In a floor robot an open ABS channel, 36 mm wide inside, leads dusty air from the container to the fan; this piece closes it and leads the fan's exhaust back over it. Measure from the fan's axis (x left, y rearward) and the channel's rim (z up). The channel runs from the axis through bends at (-8, 28) and (-8, 67) to a mouth at x 34 to 54. The fan blows rearward through a mouth at x 14 to 32, y 34, z -33.6 to -18.6. Behind it lies a round roller housing, radius 23, its axis at y 75, z -38.6. The deck's foam hangs at z 13.4, the deck at 16.4. The exhaust must end at y 109.6 and be at least 452 mm² open. The container's dust lid has a tab that reaches into this end, at x -21 to -1, from y 109 rearward, z 8.2 to 9.8. A circuit board at z 4.4 reaches back to y 8 and needs a rest. 100,000 a year.

Suction and exhaust cross here, and there is no height for two separate ducts. One moulding serves both: its underside is the suction channel's roof, its top the exhaust's floor. It is ABS like the channel, so the two can be welded; a lip 1.2 mm deep locates it.

Over the fan's mouth hangs a well that fills the inside of the channel's bend. Its floor rises in a curve that clears the roller housing by 1.2 mm. From the well the air turns into a trough, 43.4 mm wide inside and 11.7 high below the foam, 508 mm². The inboard wall slants outward toward the end and spreads the air. Inside corners are rounded by 1 mm.

The lid is 1.7 mm thick and the trough's walls are 1.5. Their rim stops 2.1 mm below the deck, so it presses 0.9 mm into the foam. A small post, 3.4 mm across, carries the board 10 mm in from its rear edge.

The part in CadQuery (millimetres):

```python
"""Duct lid. It closes the suction duct and is the exhaust duct as well: a well straddles the fan's mouth, and a trough on top, which the foam
under the deck closes, leads the air past the electronics and out over the container.
x, y and z are the robot's: the fan's axis stands at x 28, y -38, and the channel's rim lies at z 57.6."""

import math
import cadquery as cq


def step(start, length, angle):
    return start[0] + length * math.cos(math.radians(angle)), start[1] + length * math.sin(math.radians(angle))


WALL = 2  # pan, shell and housings
THIN = 1.7  # hoods, gear cases and small covers
DRAFT = 0.6
FLOOR_Z = 9  # ground clearance
FLOOR_TOP = FLOOR_Z + WALL
ROLLER_AT = (37, 19)  # y and z of the main roller; its free bristles reach 1.5 lower than the floor
BAY_Y = 76.4
BAY_Z, BAY_WALL = 64, 2.6
BOARD_Z = 62  # main board's underside
DECK_Z = 77.5
TRIM_T = 1.5
CEILING_Z = DECK_Z - TRIM_T - WALL
FLANGE = 5.7
FAN_AT = (28, -38)
FAN_Z = FLOOR_TOP + WALL
FAN_D = 64
FAN_CAN_H = 11
FAN_SCROLL_H = 15
FAN_OUTLET_X, FAN_OUTLET_Y = (14, 32), 34  # from its axis; it blows rearward
DUCT_Z = 43.2
DUCT_W = 36
OUTLET_X = (62, 82)
OUTLET_Z = (33.6, 57.6)
DUCT_BENDS, DUCT_SLANT, DUCT_RADII = [(20, -10), (20, 29)], 22, (10, 4, 25)  # its middle line; inside these bends, and inside and outside the one at the mouth
OUTLET_FACE = BAY_Y - 2.4
EXHAUST_X, EXHAUST_Y, EXHAUST_Z = (40.1, 64.5), -5.9, 23.5  # the well in which the fan's air rises
EXHAUST_FLARE, EXHAUST_END, EXHAUST_FOAM_T = (86.5, 15), 71.6, 3  # the trough that leads it on to the container's bay
SPREAD_Y = 35
SPREAD_ANGLE = 34
EXHAUST_WALL, EXHAUST_ROUND, SHUT_OFF = 1.5, 1, 3  # the trough's walls, halfway up; its inside corners; the angle at which the mould's halves meet in the fan's mouth
LID_TAB = (17, 20, 71)

# The duct's middle line: its first heading, and the centres of its two bends
BEND_R = DUCT_RADII[0] + DUCT_W / 2
HEADING = math.degrees(math.atan2(DUCT_BENDS[0][1] - FAN_AT[1], DUCT_BENDS[0][0] - FAN_AT[0]))
BEND_1 = (DUCT_BENDS[0][0] + BEND_R, DUCT_BENDS[0][1] + BEND_R * math.tan(math.radians((HEADING - 90) / 2)))
BEND_2 = (DUCT_BENDS[1][0] + BEND_R, DUCT_BENDS[1][1] - BEND_R * math.tan(math.radians((90 - DUCT_SLANT) / 2)))


def level(z):
    return cq.Workplane("XY", origin=(0, 0, z))


def block(x0, x1, y0, y1, z0, z1):
    """A rectangle at z0, drawn out to z1; it narrows on the way by the draft."""
    return level(z0).center((x0 + x1) / 2, (y0 + y1) / 2).rect(x1 - x0, y1 - y0).extrude(z1 - z0, taper=DRAFT)


def spread(y):
    """A place on the exhaust's slanted wall."""
    return EXHAUST_X[0] - (y - SPREAD_Y) * math.tan(math.radians(SPREAD_ANGLE)), y


def beside_slant(x, distance):
    """A place at x, to the left of the duct's last, slanted run."""
    slant, (bend_x, bend_y) = math.radians(DUCT_SLANT), DUCT_BENDS[1]
    return x, bend_y + (x - bend_x) * math.tan(slant) + distance / math.cos(slant)


def duct_outline(grow, end, z):
    """From the fan's inlet round the exhaust well to the flange."""
    (x0, x1), (_, lip, outer), half = OUTLET_X, DUCT_RADII, DUCT_W / 2
    lip_at, outer_at = beside_slant(x0 - lip, half + lip), beside_slant(x1 - outer, outer - half)
    side, near, far = half + grow, BEND_R - half - grow, BEND_R + half + grow
    first, second = HEADING + 90, DUCT_SLANT + 90
    return (
        level(z)
        .moveTo(x1 + grow, end)
        .lineTo(*step(outer_at, outer + grow, 0))
        .threePointArc(step(outer_at, outer + grow, (DUCT_SLANT - 90) / 2), step(outer_at, outer + grow, DUCT_SLANT - 90))
        .lineTo(*step(BEND_2, near, second))
        .threePointArc(step(BEND_2, near, (second + 180) / 2), step(BEND_2, near, 180))
        .lineTo(*step(BEND_1, near, 180))
        .threePointArc(step(BEND_1, near, (first + 180) / 2), step(BEND_1, near, first))
        .lineTo(*step(FAN_AT, side, HEADING - 90))
        .threePointArc(step(FAN_AT, side, HEADING + 180), step(FAN_AT, side, first))
        .lineTo(*step(BEND_1, far, first))
        .threePointArc(step(BEND_1, far, (first + 180) / 2), step(BEND_1, far, 180))
        .lineTo(*step(BEND_2, far, 180))
        .threePointArc(step(BEND_2, far, (second + 180) / 2), step(BEND_2, far, second))
        .lineTo(*step(lip_at, lip - grow, DUCT_SLANT - 90))
        .threePointArc(step(lip_at, lip - grow, (DUCT_SLANT - 90) / 2), step(lip_at, lip - grow, 0))
        .lineTo(x0 - grow, end)
        .close()
        .val()
    )


def duct(grow, end, z0, z1, draft=DRAFT):
    """The duct's outline at z0, drawn out to z1; it narrows on the way by the draft."""
    inset = abs(z1 - z0) * math.tan(math.radians(draft))
    outlines = [duct_outline(grow, end, z0), duct_outline(grow - inset, end - inset, z1)]
    return cq.Workplane(obj=cq.Solid.makeLoft(outlines, True))


def exhaust_trough(end, z0, z1, inset=0):
    """A straight part, and a wedge that spreads behind the slanted wall."""
    (x0, x1), y0, (x2, y2) = EXHAUST_X, EXHAUST_Y, EXHAUST_FLARE
    straight = [(x0, y0), (x1, y0), (x2, y2), (x2, end), (x0, end)]
    wedge = [spread(0), (spread(0)[0], end), spread(end)]
    parts = []
    for points in (straight, wedge):
        outline = level(z0).polyline(points).close()
        if inset:
            outline = outline.offset2D(-inset, "intersection")
        parts.append(outline.extrude(z1 - z0, taper=DRAFT))
    return parts[0].union(parts[1])


def exhaust_well(top, inset=0):
    """It fills the bend of the suction duct, and its floor rises over the brush housing."""
    (x0, x1), y0 = EXHAUST_X, EXHAUST_Y + inset
    radius = DUCT_RADII[0] - THIN - 0.4 - inset
    bend = step(BEND_2, radius, DUCT_SLANT + 90)
    rear = bend[1] + (x1 - inset - bend[0]) * math.tan(math.radians(DUCT_SLANT))
    over_roller = (
        cq.Workplane("YZ", origin=(x0 - 1, *ROLLER_AT))
        .circle(DUCT_Z - ROLLER_AT[1] + inset)
        .extrude(x1 - x0 + 2)
    )
    return (
        level(top)
        .moveTo(x0 + inset, y0)
        .lineTo(x1 - inset, y0)
        .lineTo(x1 - inset, rear)
        .lineTo(*bend)
        .threePointArc(step(BEND_2, radius, DUCT_SLANT / 2 + 135), step(BEND_2, radius, 180))
        .close()
        .extrude(EXHAUST_Z + inset - top, taper=DRAFT)
        .cut(over_roller)
    )


def fan_mouth_room():
    """It reaches through the well's front wall."""
    (x0, x1), (x, y), top = FAN_OUTLET_X, FAN_AT, FAN_Z + FAN_CAN_H + FAN_SCROLL_H + 0.2
    front, rear, bottom = EXHAUST_Y - 1, (y + FAN_OUTLET_Y + 0.2, top), EXHAUST_Z - 1
    left, right = x + x0 - 0.2, x + x1 + 0.2
    widen = (top - bottom) * math.tan(math.radians(DRAFT))
    side = [(front, top), rear, step(rear, 20, SHUT_OFF - 90), (front, top - 20)]
    return (
        cq.Workplane("XZ", origin=(0, front, 0))
        .polyline([(left, top), (right, top), (right + widen, bottom), (left - widen, bottom)])
        .close()
        .extrude(front)
        .intersect(cq.Workplane("YZ", origin=(x, 0, 0)).polyline(side).close().extrude(FAN_D))
    )


low, floor, (x, wide, tab) = OUTLET_Z[1], OUTLET_Z[1] + THIN, LID_TAB

trough = exhaust_trough(BAY_Y, CEILING_Z, floor, EXHAUST_WALL).edges("not >Z").fillet(EXHAUST_ROUND)

well = (
    exhaust_well(CEILING_Z, EXHAUST_WALL)
    .edges()
    .filter(lambda edge: edge.Center().z < CEILING_Z - 1 and edge.Center().y > EXHAUST_Y + 3)
    .fillet(EXHAUST_ROUND)
)

# locates it for welding
rib = duct(-0.15, OUTLET_FACE - 3.65, low, low - 1.2).cut(duct(-1.3, OUTLET_FACE - 1.15, low, low - 1.2, -DRAFT))

lid = (
    exhaust_trough(EXHAUST_END, low, CEILING_Z - 0.7 * EXHAUST_FOAM_T)
    .union(duct(THIN - 0.1, OUTLET_FACE - 2.15, low, floor))
    .union(block(EXHAUST_X[0], OUTLET_X[0] - FLANGE - 0.3, EXHAUST_END - 1, BAY_Y - BAY_WALL - 0.1, low, floor))
    .union(exhaust_well(low))
    .cut(block(x - wide / 2, x + wide / 2, tab - 0.6, BAY_Y, CEILING_Z, BAY_Z))  # for the dust lid's tab
    .cut(trough)
    .cut(well)
    .cut(fan_mouth_room())
    .union(rib)
)

# the main board rests on it
boss = level(low + 1).center(FAN_AT[0] + 14, FAN_AT[1] - 2).circle(3.4 / 2).extrude(BOARD_Z - low - 1, taper=DRAFT)

result = lid.union(boss)
```
